- Front cover over the spring mechanism of a switch. It keeps fingers out and shows the contacts' position; it carries no working load.
- Datum: handle shaft axis, Z forward from the rotor axis; X right, Y up.
- Frame below: edge 37 x 99.5 mm at Z = 26, walls 2 mm. Each long side wall has a slot 10.4 mm wide at Y = 0, from Z = 16.2 to 19.6.
- Handle shaft: 16 mm head through the middle, turning, reaching Z = 41.
- Position flag: red, 2.4 mm wide at X = 12.5, with its tip passing at Z = 30.7. It should be seen at Y = 0 only.
- Marking strips 7.5 mm high must line up with those on neighbouring covers at Y = ±32.5.
- Fitted once by hand, without tools. 30,000 a year.

Fitting without tools means snap hooks, and hooks want a plastic that bends: flame-retardant polycarbonate, injection moulded.

The two hooks drop from the front wall into the frame's side slots. Each is 8 mm wide and 1.6 mm thick, and bends 1 mm over 11.8 mm as it passes the wall: 1.5 x 1.6 x 1 / 11.8² = 1.7% strain. A ramp on the barb lets a straight push do it. The cover is notched above each hook so that the mould can form the barb from the front, with no slide.

The shell is 36.6 x 99.6 mm, 0.2 mm inside the frame's edge along the long sides and flush with it within 0.1 mm at the ends, and its front stands at Z = 33.3 with 2 mm of wall. That leaves 0.6 mm over the flag.

The flag's window is only 1.6 x 3.6 mm, so it shows a narrow part of the flag and admits no finger. The shaft hole is 16.2 mm, in a shallow 28 mm dish. The marking strips are recessed 0.5 mm.

The part in CadQuery (millimetres):

```python
"""Mechanism cover."""

import cadquery as cq

WALL, DRAFT, PLAY = 2, 0.6, 0.2
MECH_W = 37
CAP_H = 50
BAND_Y = 32.5
BAND_H = 7.5
BAND_DEPTH = 0.5
BARB = 1
MECH_SIDE, MECH_FRONT, MECH_RIM = MECH_W / 2, 33.3, 26
MECH_IN = MECH_SIDE - WALL
DISH_R = 14
FLAG_R = 12.5
HOOK_W = 10
HOOK_Z = 19.5
HEAD_D = 16


def level(z):
    return cq.Workplane("XY", origin=(0, 0, z))


def mechanism_outline(less=0):
    return (
        cq.Sketch()
        .rect(2 * (MECH_SIDE - less), 2 * (CAP_H - less))
        .vertices()
        .fillet(2.5 - less * 0.75)
    )


HOOK_X = MECH_IN - PLAY

inside = MECH_FRONT - WALL

cover = (
    level(MECH_RIM)
    .placeSketch(mechanism_outline(PLAY))
    .extrude(MECH_FRONT - MECH_RIM, taper=1)
    .faces(">Z")
    .edges()
    .fillet(1.2)
)
cavity = (
    level(MECH_RIM)
    .placeSketch(mechanism_outline(WALL))
    .extrude(inside - MECH_RIM, taper=1)
)
cover = cover.cut(cavity)

label_band = level(MECH_FRONT).rect(2 * MECH_W, BAND_H).extrude(-BAND_DEPTH, taper=5)
for y in (BAND_Y, -BAND_Y):
    cover = cover.cut(label_band.translate((0, y, 0)))

dish = level(MECH_FRONT).circle(DISH_R).extrude(-BAND_DEPTH, taper=45)
head = level(MECH_FRONT).circle((HEAD_D + PLAY) / 2).extrude(-WALL, taper=DRAFT)
flag = level(MECH_FRONT).center(FLAG_R, 0).rect(1.6, 3.6).extrude(-WALL, taper=DRAFT)
cover = cover.cut(dish).cut(head).cut(flag)

hook = (
    level(inside)
    .moveTo(HOOK_X - 1.6, 0)
    .rect(MECH_IN + BARB - HOOK_X + 1.6, HOOK_W - 2, centered=(False, True))
    .extrude(HOOK_Z - 3 - inside, taper=DRAFT)
)
window = (
    level(MECH_FRONT)
    .moveTo(HOOK_X, 0)
    .rect(MECH_W - HOOK_X, HOOK_W, centered=(False, True))
    .extrude(HOOK_Z - MECH_FRONT, taper=DRAFT)
)
lead_in = (
    cq.Workplane("XZ")
    .polyline([(HOOK_X - PLAY, HOOK_Z - 3), (HOOK_X + 1.4, HOOK_Z - 3), (HOOK_X + 1.4, HOOK_Z)])
    .close()
    .extrude(HOOK_W, both=True)
)
for angle in (0, 180):
    turn = ((0, 0, 0), (0, 0, 1), angle)
    cover = (
        cover.union(hook.rotate(*turn))
        .cut(window.rotate(*turn))
        .cut(lead_in.rotate(*turn))
    )

result = cover
```
